The joints of a small robotic hand are acrylic plates held by M2 screws. Each joint needs a bearing that lets one plate turn while the screw stays tight.

- Turning plate: 4 mm thick, from sheet gauged to 0.1 mm, with a reamed 4 mm hole; 0.1 mm of play wanted at each face.
- Fixed plate: takes the screw's thread. Its face lies 0.6 mm from the turning plate.
- On the far side the screw's 6 mm washer keeps the turning plate on.
- The screw clamps with about 100 N, which must not crush or craze the fixed plate.
- Joint load: up to 40 N across the axis.
- No lubrication; bearings are pushed in by hand.

A year's hands need 8,000 of them.

A flanged tube does the job. The screw clamps the tube against the fixed plate, and the other plate turns on it freely.

The tube is 3.96 mm across, for 0.04 mm of play in the hole. It stands 4.2 mm above its flange, 0.2 mm more than the plate's thickness, so the washer never pinches the plate. The 0.5 mm flange and 0.1 mm of play make up the gap between the plates.

The flange is 6.5 mm wide. It spreads 100 N over 30 mm², or 3.4 MPa; the bare tube's end would press with 11 MPa. The joint load is light too: 40 N / (3.96 × 4 mm²) = 2.5 MPa.

Brass turns fast, which matters at 8,000 a year. Turning, drilling the 2.1 mm bore and parting off take one chucking. A 0.3 mm chamfer leads the sleeve into its hole, and nickel plating keeps the surface clean.

CAD program (CadQuery, mm):

```python
"""Pivot sleeve. Its flange parts the two plates; the turning plate turns on it, under the screw's captive washer."""

import cadquery as cq

TAPPED_T = 4  # thickness of the turning plate, of the same stock as the tapped one
SLEEVE_HOLE = 4
RUNNING_FIT = 0.04
SLEEVE_BORE = 2.1
SIDE_PLAY = 0.1  # at each face of a turning plate, whose sheet is gauged to 0.1
SLEEVE_D, SLEEVE_L, FLANGE_D, FLANGE_T = SLEEVE_HOLE - RUNNING_FIT, TAPPED_T + 2 * SIDE_PLAY, 6.5, 0.5
LEAD_IN = 0.3

result = (
    cq.Workplane("XY")
    .circle(FLANGE_D / 2)
    .extrude(FLANGE_T)
    .faces(">Z")
    .workplane()
    .circle(SLEEVE_D / 2)
    .extrude(SLEEVE_L)
    .faces(">Z")
    .edges()
    .chamfer(LEAD_IN)
    .faces(">Z")
    .workplane()
    .hole(SLEEVE_BORE)
)
```
